A locking rod slides 5.5 mm through the neck of an air cylinder, and this part guides its upper end. Play here shows up enlarged at the robot's tool.

- Rod: ground, 8.97 mm.
- Housing: aluminium, 13 H7 bore, 4.5 mm deep from the neck's end face to a flat shoulder. Nothing may stand above the end face.
- An 11.6 mm groove for the rod's O-ring opens in that shoulder; this part must close it.
- Air at 0.68 MPa acts on the O-ring and pushes outward with 29 N. There is no room for a retainer.
- Side load from the locked rod: about 410 N, static.
- Greased once, for life.
- Quantity: 500 a year.

With no retainer, the fit must hold the part against 29 N, and the bore must stay true to the outside. I turn it from phosphor bronze, which runs well on a greased steel rod, and finish both diameters in one chucking.

The outside is 13.03 mm, +0.018/0. In a 13 H7 bore that is 0.012 to 0.048 mm tight, so even the loosest pair is a press fit. A lead-in of about 20° from 12.6 mm starts it straight.

The bore is turned to 9 mm, 0.03 mm over the rod; pressing closes it by about 0.01 mm. The length of 4.5 mm fills the housing to its end face, and 410 N over 9 × 4.1 mm gives 11 MPa. The inner end is flat and forms the O-ring groove's missing wall, which saves cutting a closed groove deep in the neck.

CAD program (CadQuery, mm):

```python
"""Rod bush. z = 0 is pressed down on the cylinder's shoulder, and closes the groove of the upper rod seal."""

import cadquery as cq

EDGE = 0.3
BURR = 0.2  # chamfer at both ends of the bore
ROD_D = 9
BUSH_D, BUSH_L, BUSH_TIGHT = 13, 4.5, 0.03
BUSH_END, BUSH_LEAD = BUSH_D - 0.4, 0.6  # 20 degree lead-in

outer = BUSH_D + BUSH_TIGHT
section = [
    (ROD_D / 2 + BURR, 0),
    (BUSH_END / 2, 0),
    (outer / 2, BUSH_LEAD),
    (outer / 2, BUSH_L - EDGE),
    (outer / 2 - EDGE, BUSH_L),
    (ROD_D / 2 + BURR, BUSH_L),
    (ROD_D / 2, BUSH_L - BURR),
    (ROD_D / 2, BURR),
]
bush = cq.Workplane("XZ").polyline(section).close().revolve(360, (0, 0), (0, 1))

result = bush
```
